A motor spindle, 80 mm in diameter, rides on a slide and drills upward. This is the rear half of its clamp. Datum: the spindle's axis, at the clamp's mid-length; x points to the slide.
- Slide: flat face at x = 48 mm. M6 x 25 screws come through its 14 mm plate at y = ±33, z = -30 and 10. 5 mm dowels stand at y = ±33, z = -10.
- Front half of the clamp: its face is at x = -1. Four M6 screws at y = ±47, z = ±25 reach to x = 12 and squeeze the spindle.
- Load: 700 N along the axis when drilling, and 1,370 N if the drill jams.
- The spindle's straight body is over 200 mm long, and its case must not be dented.
- 10 a year.

The spindle is held by friction alone, so the halves must never meet. This half stops at x = 1, which leaves a 2 mm gap to the other. With 5 kN in each of four M6 screws and a friction of 0.1 on both halves, the grip is about 4 kN, three times the jam load. A length of 80 mm spreads that squeeze along the case.

The block is 108 mm wide, so each clamp screw has 4 mm of metal on both sides. Behind the 80 mm bore 8 mm remains. The screws and dowels to the slide stand at y = ±33, where there is 25 mm. The rear corners, which carry nothing, are sloped off to 84 mm.

It is milled from 6061-T6 in two set-ups. The dowel holes are reamed together with the slide's, so the spindle returns to its line after service.

The model, in build123d:

```python
"""Spindle cradle."""

from build123d import *

GUIDE_SEAT = 2
BLOCK_H = 28
RIDE = BLOCK_H - GUIDE_SEAT
SADDLE_T = 14
COLUMN_X = 88
SLIDE_X = COLUMN_X - RIDE - SADDLE_T
CLAMP_L = 80
CLAMP_W = 108
CLAMP_SCREWS = [(y, z) for y in (-47, 47) for z in (-25, 25)]
CRADLE_SCREWS = [(y, z) for y in (-33, 33) for z in (-30, 10)]
CRADLE_DOWELS = [(-33, -10), (33, -10)]
SPINDLE_D = 80
PITCH = {3: 0.5, 4: 0.7, 5: 0.8, 6: 1, 8: 1.25, 10: 1.5, 12: 1}
HIGH = (Align.CENTER, Align.CENTER, Align.MAX)
SIDES = {"+Z": (0, 0, 0), "-Z": (180, 0, 0), "+X": (0, 90, 0), "-X": (0, -90, 0), "+Y": (-90, 0, 0), "-Y": (90, 0, 0)}


def facing(side, points):
    """Places on a face that looks to that side."""
    return [Location(tuple(point), SIDES[side]) for point in points]


def drill(side, points, d, depth):
    with Locations(*facing(side, points)):
        Cylinder(d / 2, depth, align=HIGH, mode=Mode.SUBTRACT)


def tap(side, points, m, depth):
    """Blind threads, drilled two pitches deeper."""
    drill(side, points, m, depth)
    drill(side, points, round(m - PITCH[m], 1), depth + 2 * PITCH[m])


def outline(corners, plane=Plane.XY):
    """A sketch through corners (x, y), or (x, y, radius) where they are rounded."""
    with BuildSketch(plane) as sketch:
        with BuildLine():
            Polyline(*[corner[:2] for corner in corners], close=True)
        make_face()
        for corner in corners:
            if len(corner) > 2:
                fillet(sketch.vertices().sort_by_distance((*corner[:2], 0))[0], corner[2])
    return sketch.sketch


with BuildPart() as cradle:
    half = CLAMP_W / 2
    extrude(outline([(1, -half), (22, -half), (SLIDE_X, -42), (SLIDE_X, 42), (22, half), (1, half)]), CLAMP_L / 2, both=True)
    Hole(SPINDLE_D / 2)
    tap("-X", [(1, y, z) for y, z in CLAMP_SCREWS], 6, 13)
    tap("+X", [(SLIDE_X, y, z) for y, z in CRADLE_SCREWS], 6, 13)
    drill("+X", [(SLIDE_X, y, z) for y, z in CRADLE_DOWELS], 5, 12)

result = cradle.part
```
